- Counterpart for the magnetic lock on a machine guard's door.
- Datum: the inner edge and inner face of the door's closing stile, a 25.4 mm square steel tube with corners rounded to 4 mm.
- With the door shut, the magnet's face lies in the plane of the stile's inner face. It covers 33 to 123 mm from the stile's edge, towards the hinges, and is 115 mm high. Its lower edge is 816 mm above the stile's lower end.
- The door shuts against the post that carries the magnet. The post's face lies in the same plane and fills the 33 mm between stile and magnet.
- The door's mesh begins 5.2 mm behind that plane.
- The magnet holds with 500 N, and someone may pull the door that hard.
- It needs a flat magnetic surface.
- The door is opened several times a shift.
- 25 required per year.

A magnet wants flat, mild steel, so this is a plain laser-cut plate welded to the stile's edge, with its face flush with the stile's inner face. The stile's rounded corner leaves only 0.8 mm of the plate's edge against its flat side. The hollow in front is therefore filled with weld and ground flush, as a proud bead would strike the post, and a 3 mm fillet runs along the back, laid before the mesh goes in. One degree of weld pull puts the free edge 2 mm out, so the plate is then straightened until it is flush with the stile. After that the door closes straight onto the magnet.

It is 115 mm high, like the magnet, and reaches 119.6 mm from the stile. That covers all but the last 3 mm of the magnet's width.

The plate stands out like a shelf, and the pull acts 78 mm from the weld: 500 N x 78 mm = 39 Nm. At 4.8 mm thick it sees about 90 MPa and bends roughly 0.4 mm. The plate bears that, but the magnet does not keep its full contact: it loses much of its force over a few tenths of a millimetre, and the twist of the stile adds to the gap. Even with full contact, a pull of 500 N at the handle opens the door, as the handle is 832 mm from the hinges and the magnet's middle only 742 mm: 500 N x 742 / 832 = 446 N. What is left of that must be measured at the handle on the first door. If the door has to stay shut against 500 N there, it needs a stronger magnet and a cross rail behind the plate, with the mesh cut to suit. A thicker plate would run into the mesh. Half the thickness would bring four times the stress, past the yield of mild steel.

Corners are rounded to 3 mm because people pass through the door. It is powder coated with the door, except for the face that meets the magnet: even 0.1 mm of coating there is a gap that weakens the hold. That face is masked and kept lightly oiled. The coats on stile and post would still keep the plate up to 0.2 mm off the magnet. The magnet is therefore set last: with the door shut it is pushed against the plate, as far as the 0.3 mm of play round its screw allows, and tightened.

CAD program (build123d, mm):

```python
"""Lock plate. What the magnet of the guard lock holds.

The origin is on the floor, on the axis of the post that carries the hinges: +X points into the guarded area,
+Y from the hinges to the lock, +Z up. The stile's inner face is x = -38.1 and its inner edge y = 864.6.
"""

from build123d import *

T5 = 4.76
INCH = 25.4
GUARD = 3 * INCH
MESH_CLAMP_ZS = (260, 900, 1180, 1860)
DOOR_TUBE = INCH
DOOR_Y = (55, 890)
LOCK, LOCK_Z = (90, GUARD, 115), 16
AXES = {"X": (1, 0, 0), "Y": (0, 1, 0), "Z": (0, 0, 1)}


def plane(axis, level):
    """The sketch plane across an axis: its points read (y, z), (x, z) or (x, y)."""
    return {"X": Plane.YZ.offset(level), "Y": Plane.XZ.offset(-level), "Z": Plane.XY.offset(level)}[axis]


def pull(sketch, axis, span, mode=Mode.ADD):
    extrude(sketch.sketch, amount=span[1] - span[0], dir=AXES[axis], mode=mode)


def pad(axis, span, corners, r=0, mode=Mode.ADD):
    """An outline with rounded corners, extruded."""
    with BuildSketch(plane(axis, span[0])) as outline:
        Polygon(*corners, align=None)
        if r:
            fillet(outline.vertices(), r)
    pull(outline, axis, span, mode)


def slab(axis, span, us, vs, r=0, mode=Mode.ADD):
    pad(axis, span, [(us[0], vs[0]), (us[1], vs[0]), (us[1], vs[1]), (us[0], vs[1])], r, mode)


low = MESH_CLAMP_ZS[1] + LOCK_Z
with BuildPart() as plate:
    slab("X", (-GUARD / 2 - T5, -GUARD / 2), (DOOR_Y[1] - 145, DOOR_Y[1] - DOOR_TUBE), (low, low + LOCK[2]), 3)

result = plate.part
```
